Watch movements travel in a round tray, back up, and need a lid through which the buyer can see them. On the bench the upturned lid serves as a dish for two loose parts.

- Tray rim: 38.6 mm outside, 3 mm high, with a gap for the stem. The lid must hold by itself and come off by hand.
- Movement: 36.6 mm across. A threaded stem, 1.2 mm thick, leaves the box at one side, its axis 1.2 mm inside the lid's mouth. The movement's highest point is 2.55 mm above that axis.
- Loose parts: a wheel 8.4 mm across and 2.3 mm high, and a thin washer 5 mm across.
- Nothing may press on the movement or the stem.
- 100,000 a year, thrown away or reused by the buyer.

Clear, cheap and stiff points to polystyrene, injection moulded in one shot. An even wall of about 1 mm fills well and keeps sink marks out of the view; the sides have 1° of draft.

Inside, the lid is 4.0 deep. The movement needs 1.2 + 2.55 = 3.75, so 0.25 stays free. Outside the middle 31 mm the floor is 0.1 thicker, which still leaves at least 0.15. Upturned, the same depth easily holds the loose wheel. The outside is 41.4 across and 5 high.

A full-round fit on the tray would be either loose or stuck, as moulded diameters vary. Instead, six slim ribs stand on the inner wall. They leave 38.7 between them at the mouth and 38.4 at the floor, so the lid starts easily and then grips at six places, which give a little.

The stem passes through a notch, 2.3 wide at the mouth and 1.8 at its end. It is 2.7 deep where the stem takes up 1.8, so the lid never rests on the stem.

The model, in CadQuery:

```python
"""Box lid, drawn upturned: z = 0 is the outside of its floor, and the mouth is at z = LID_H."""

from math import radians, tan
import cadquery as cq

EDGE = 0.1
LID_D = 41.4
LID_H = 5
LID_WALL = 1
LID_DRAFT = 1
LID_FILLET = 0.6
LID_PANEL_D, LID_NOTCH, LID_RIBS, LID_RIB_R, LID_RIB = 31, (2.3, 2.7, 85), 6, 19.8, (0.6, 0.45)


def lid_shell():
    r, lean = LID_D / 2, LID_H * tan(radians(LID_DRAFT))
    inner_r = r - LID_WALL - lean
    return (
        cq.Workplane("XZ")
        .polyline([(0, 0), (r - lean, 0), (r, LID_H), (r - LID_WALL, LID_H), (inner_r, LID_WALL + EDGE),
                   (LID_PANEL_D / 2 + EDGE, LID_WALL + EDGE), (LID_PANEL_D / 2, LID_WALL), (0, LID_WALL)])
        .close()
        .revolve(360, (0, 0, 0), (0, 1, 0))
        .edges("<Z")
        .fillet(LID_FILLET)
        .edges("%CIRCLE")
        .filter(lambda e: abs(e.radius() - inner_r) < 1e-3)
        .fillet(LID_FILLET)
    )


rib = cq.Solid.makeCone(*LID_RIB, LID_H - LID_WALL)
ribs = (
    cq.Workplane("XY", origin=(0, 0, LID_WALL))
    .polarArray(LID_RIB_R, 180 / LID_RIBS, 360, LID_RIBS)
    .eachpoint(lambda loc: rib.moved(loc))
)

notch_w, notch_h, notch_angle = LID_NOTCH
notch_bottom = notch_w / 2 - notch_h / tan(radians(notch_angle))
notch = (
    cq.Workplane("YZ")
    .polyline([(-notch_w / 2, LID_H), (-notch_bottom, LID_H - notch_h),
               (notch_bottom, LID_H - notch_h), (notch_w / 2, LID_H)])
    .close()
    .extrude(LID_D)
)

result = lid_shell().union(ribs).cut(notch)
```
